Design the driven roller of a trolley that runs on 51 mm heating pipes. Positions are distances outward from the trolley's middle.

- The pipe's centre is at 275 mm; it carries up to 3 kN in normal travel and 4.5 kN at standstill.
- At 190 rpm the trolley must travel 60 m/min.
- The shaft is 25 mm, with an 8 × 7 mm key, 50 mm long, centred at 247 mm. The bearing's inner ring ends at 211.8 mm and the shaft at 282.5 mm.
- A 32 mm washer and an M10 bolt head on the shaft's end reach out to 295 mm.
- A plastic guide flange with a 60 mm bore seats against the roller at 247 mm. Four M6 screws on an 80 mm circle hold it from the inner side.
- Nothing may pass 340 mm.
- 600 a year; wet, with some running over concrete.

Speed fixes the tread: 60 m/min at 190 rpm asks for 100 mm diameter. The tread runs from 247 to 325 mm, so it covers the pipe with over 20 mm to spare outside.

A 60 mm hub reaches inward to the bearing and carries the plastic flange. The bore ends at 282 mm, half a millimetre short of the shaft, so the end washer clamps the shaft and not the roller. That leaves 70 mm of bore astride the load line. Beyond it, a 76 mm pocket hides the washer and bolt and leaves a 12 mm rim.

It is turned from S355 billet in two chuckings, the keyway is broached, and zinc keeps off rust, except on the tread, which the pipe soon rubs bare. There the 12 mm rim can spare a film of rust. At 600 a year a casting pattern would save little, since almost every face needs machining anyway. The M6 holes are drilled 20 mm deep and stop 15 mm short of the pocket.

The part in CadQuery (millimetres):

```python
"""Drive roller."""

import cadquery as cq

SHEET = 3.04
WALL_Y = 173  # inner face of the wall that carries the bearing
BAY_Y = WALL_Y + SHEET
GAUGE, PIPE = 550, 51  # pipe rail: 51 mm heating pipes at 550 mm centres
TREAD_D = 100
TREAD_Y = ((GAUGE - PIPE) / 2 - 2.5, 325)
SHAFT_D = 25
UNIT_H = 35.8
HUB_Y, HUB_D, HUB_END_Y, POCKET_D = BAY_Y + UNIT_H, 60, 282, 76
FLANGE_PCD, FLANGE_SCREWS = 80, 4
KEY_W = 8
KEY_TOP = 15.8

ROLLER_OUT = [
    (HUB_D / 2 - 1, HUB_Y),
    (HUB_D / 2, HUB_Y + 1),
    (HUB_D / 2, TREAD_Y[0]),
    (TREAD_D / 2, TREAD_Y[0]),
    (TREAD_D / 2, TREAD_Y[1] - 2),
    (TREAD_D / 2 - 2, TREAD_Y[1]),
]
ROLLER_IN = [
    (SHAFT_D / 2 + 1, HUB_Y),
    (SHAFT_D / 2, HUB_Y + 1),
    (SHAFT_D / 2, HUB_END_Y),
    (POCKET_D / 2, HUB_END_Y),
    (POCKET_D / 2, TREAD_Y[1] - 1),
    (POCKET_D / 2 + 1, TREAD_Y[1]),
]
FLANGE_TAP, FLANGE_DRILL = 16, 20


def make_drive_roller():
    roller = (
        cq.Workplane("XZ")
        .polyline(ROLLER_OUT + ROLLER_IN[::-1])
        .close()
        .revolve(360, (0, 0, 0), (0, 1, 0))
    )
    keyway = cq.Workplane("XY", origin=(0, 0, HUB_Y)).box(
        KEY_TOP, KEY_W, HUB_END_Y - HUB_Y, centered=(False, True, False)
    )
    roller = roller.cut(keyway)

    flange = cq.Workplane("XY", origin=(0, 0, TREAD_Y[0])).polarArray(
        FLANGE_PCD / 2, 180 / FLANGE_SCREWS, 360, FLANGE_SCREWS
    )
    # M6
    roller = roller.cut(flange.circle(6 / 2).extrude(FLANGE_TAP))
    roller = roller.cut(flange.circle(5 / 2).extrude(FLANGE_DRILL))
    return roller


result = make_drive_roller()
```
